Turning anticlockwise seen from above, this propeller lifts one corner of a 14 g toy quadcopter and should give about 6.5 g at 47,000 rpm for no more than 0.2 mN m. It goes on a plain 0.8 mm motor shaft that stands 5 mm above the motor's front face, over a fixed collar that ends 0.9 mm above that face; the next propeller's axis is 42 mm away. The motor can stall at 0.88 mN m, blades will strike furniture, and an owner must be able to pull the propeller off and press on a new one by hand. Make 400,000 a year.

Blades that strike furniture need a tough plastic, so I choose PA6, injection moulded with a core pin for the shaft.

A diameter of 30 mm leaves 12 mm to an equal neighbour. With 12 mm pitch and a chord of up to 4.8 mm, it should take about 0.19 mN m and lift 6.5 g; both are to be tested. The blade is 0.6 mm thick over most of its length, the least main wall our moulder makes in nylon; it thickens to 0.8 mm near the hub and thins to 0.45 mm at the tip. Each blade pulls outward with about 30 mg x (4,920 rad/s)² x 8.3 mm = 6 N, some 3.4 MPa at the root.

Three flats in the bore, on a 0.75 mm circle, crush on the shaft while air escapes between them. At stall they must hold 0.88 / 0.4 = 2.2 N at the shaft's surface. The shaft bottoms at 3.5 mm, which sets the hub 0.6 mm above the collar.

The part in CadQuery (millimetres):

```python
"""Propeller CCW. It stands upright on the shaft's axis; z = 0 lies 4.8 mm above the motor's front face, and the hub's lower end is at z = -3.3."""

import math
import cadquery as cq

DRAFT = 1
BOARD_Z = 10.6  # underside of the quadcopter's circuit board, above the ground
BOARD_T = 0.8
TOP_Z = BOARD_Z + BOARD_T  # the seam between the shells
TOP_WALL = 0.9  # glossy ABS: it takes all screws and the motors' collars
DECK_H = 2.8  # the flat on which a guard sits
COLLAR_H = 3.1
LEAD_IN = 0.3
PROP_D = 30
PROP_PITCH, ROOT_R = 12, 4  # takes 0.19 to 0.2 mN m and lifts 6.5 g at 47000 rpm; within ROOT_R the twist levels off
BLADE_T = 0.6
BLADE = [(1, 2.5, 0.9), (2, 2.9, 0.8), (3, 3.3, 0.72), (4, 3.65, 0.66), (5, 4, 0.62), (7, 4.45, BLADE_T), (9, 4.7, BLADE_T), (11, 4.7, BLADE_T), (12.6, 4.5, BLADE_T),
         (13.8, 3.9, BLADE_T), (14.6, 2.7, 0.55), (PROP_D / 2, 1.1, 0.45)]
EDGE_T = 0.25  # nose and tail of the section
ARCH = [(0.12, 0.65), (0.35, 1), (0.7, 0.75)]  # its back: share of the chord from the nose, share of the rise
HUB_D, HUB_BELOW, HUB_ABOVE, HUB_GAP, HUB_DOME, HUB_EDGE = 3.5, 3.3, 2.4, 0.6, 1.4, 0.2
HUB_BORE, HUB_GRIP = 0.95, 0.75  # three flats in the bore crush on the 0.8 mm shaft, and the air escapes between them
SHAFT_FREE = 5
MOTOR_Z = TOP_Z + DECK_H + COLLAR_H - TOP_WALL
PROP_Z = TOP_Z + DECK_H + COLLAR_H + HUB_GAP + HUB_BELOW


def blade_slope(radius):
    return PROP_PITCH / (2 * math.pi * math.hypot(radius, ROOT_R))


def aerofoil(radius, width, thickness):
    """A blade's section, nose up and toward +y: a flat face, an arched back, and a thin round nose and tail."""
    def point(y, rise):
        return y, y * blade_slope(radius) + rise

    edge, nose = EDGE_T / 2 * math.hypot(1, blade_slope(radius)), (width - EDGE_T) / 2
    back = [point(nose * (1 - 2 * share), edge + (thickness - 2 * edge) * rise) for share, rise in ((0, 0), *ARCH, (1, 0))]
    return (
        cq.Workplane("YZ", origin=(radius, 0, 0))
        .spline(back)
        .threePointArc(point(-width / 2, 0), point(-nose, -edge))
        .lineTo(*point(nose, -edge))
        .threePointArc(point(width / 2, 0), back[0])
        .close()
        .val()
    )


def make_propeller_ccw():
    blade = cq.Workplane(obj=cq.Solid.makeLoft([aerofoil(*row) for row in BLADE]))
    hub_top = cq.Workplane("XY").circle(HUB_D / 2).extrude(HUB_ABOVE, taper=DRAFT).faces(">Z").edges().fillet(HUB_DOME)
    hub_bottom = cq.Workplane("XY").circle(HUB_D / 2).extrude(-HUB_BELOW, taper=DRAFT).faces("<Z").edges().fillet(HUB_EDGE)

    # the shaft bottoms in the bore, which sets the height
    bore_depth = MOTOR_Z + SHAFT_FREE - PROP_Z + HUB_BELOW
    hub_end = cq.Workplane("XY", origin=(0, 0, -HUB_BELOW))
    grip = hub_end.polygon(3, 2 * HUB_GRIP).extrude(bore_depth)
    bore = cq.Workplane("XY", origin=(0, 0, -HUB_BELOW)).circle(HUB_BORE / 2).extrude(bore_depth).intersect(grip)
    lead_in = cq.Solid.makeCone(HUB_GRIP / 2 + LEAD_IN, 0, HUB_GRIP / 2 + LEAD_IN, pnt=cq.Vector(0, 0, -HUB_BELOW))

    return (
        hub_top.union(hub_bottom)
        .union(blade)
        .union(blade.rotate((0, 0, 0), (0, 0, 1), 180))
        .cut(bore)
        .cut(cq.Workplane(obj=lead_in))
    )


result = make_propeller_ccw()
```
